Under each corner of a heavy cabinet, a castor and a levelling foot meet a base channel whose web is only 3 mm thick; this part backs the web there, and 3,200 a year are needed for left and right corners alike. From the axis of the castor's M16 stem, the foot's M12 spindle stands 73 mm outboard and 23.5 mm toward the cabinet's end, and the part must also hold the DIN 929 weld nut in which that spindle turns. The part lies against the underside of the web, between flanges whose inner faces are 51 mm and 93 mm from the stem and whose inside bends have a 3 mm radius, with a sill 90 mm outboard; castor or foot brings up to 2.9 kN, and the castor's wheel trails its stem by 22 mm.

The trailing wheel bends the seat as well as pushing it up: 2,900 N × 22 mm = 64 Nm, of which the longer side, 93 mm of the 144 mm between the flanges, takes up to 41 Nm. Across a 124 mm strip less the 16.5 mm hole, the 3 mm web alone has a section modulus of 107.5 × 3² / 6 = 161 mm³. That would mean 255 MPa, above the 235 MPa at which S235 yields, before the upward load is counted. A 6 mm plate has 645 mm³ and brings this share down to 64 MPa, even without the web's help. The upward load adds up to 2,900 N × 51 × 93 / 144 = 96 Nm, or 148 MPa, so the plate alone reaches 212 MPa and stays below yield by only a tenth.

I cut it by laser from S235, which welds readily to the channel and to the foot's nut. It is 138 mm deep, so it fills the flat of the web and stops where the 3 mm bends begin. At 124 mm long it reaches from the castor past the foot and ends 2 mm short of the sill.

It is flat, with plain holes of 16.5 and 15 mm, so turning it over makes the part for the opposite corner.

The foot's hole is 15 mm because the weld nut has a centring collar of about 14.8 mm. The usual clearance hole for M12, 13.5 mm, is 1.3 mm too small for the collar, and the nut couldn't lie flat to be welded.

CAD program (CadQuery, mm):

```python
"""Corner plate. x runs outboard from the axis of the castor's stem; y = 0 lies 36 mm from that axis toward the cabinet's end, and z = 0 at mid-thickness."""

import cadquery as cq

BASE_Y = (-18, 132)
BASE_T = 3
CORNER_X, CORNER_T = (172, 296), 6
POST_D = 25
CASTOR_X = 208
CASTOR_Y = 36
FOOT_X = 281
FOOT_Y = POST_D / 2
FOOT_HOLE = 15  # takes the weld nut's centring collar of 14.8
CLEAR = {3: 3.4, 4: 4.5, 5: 5.5, 6: 6.6, 8: 9, 10: 11, 12: 13.5, 16: 16.5}

plate = (
    cq.Workplane("XY")
    .box(CORNER_X[1] - CORNER_X[0], BASE_Y[1] - BASE_Y[0] - 4 * BASE_T, CORNER_T)
    .translate((sum(CORNER_X) / 2 - CASTOR_X, sum(BASE_Y) / 2, 0))
    .edges("|Z")
    .fillet(3)
)
plate = (
    plate.faces(">Z")
    .workplane(origin=(0, 0, 0))
    .pushPoints([(0, CASTOR_Y)])
    .hole(CLEAR[16])
)
plate = (
    plate.faces(">Z")
    .workplane(origin=(0, 0, 0))
    .pushPoints([(FOOT_X - CASTOR_X, FOOT_Y)])
    .hole(FOOT_HOLE)
)

result = plate
```
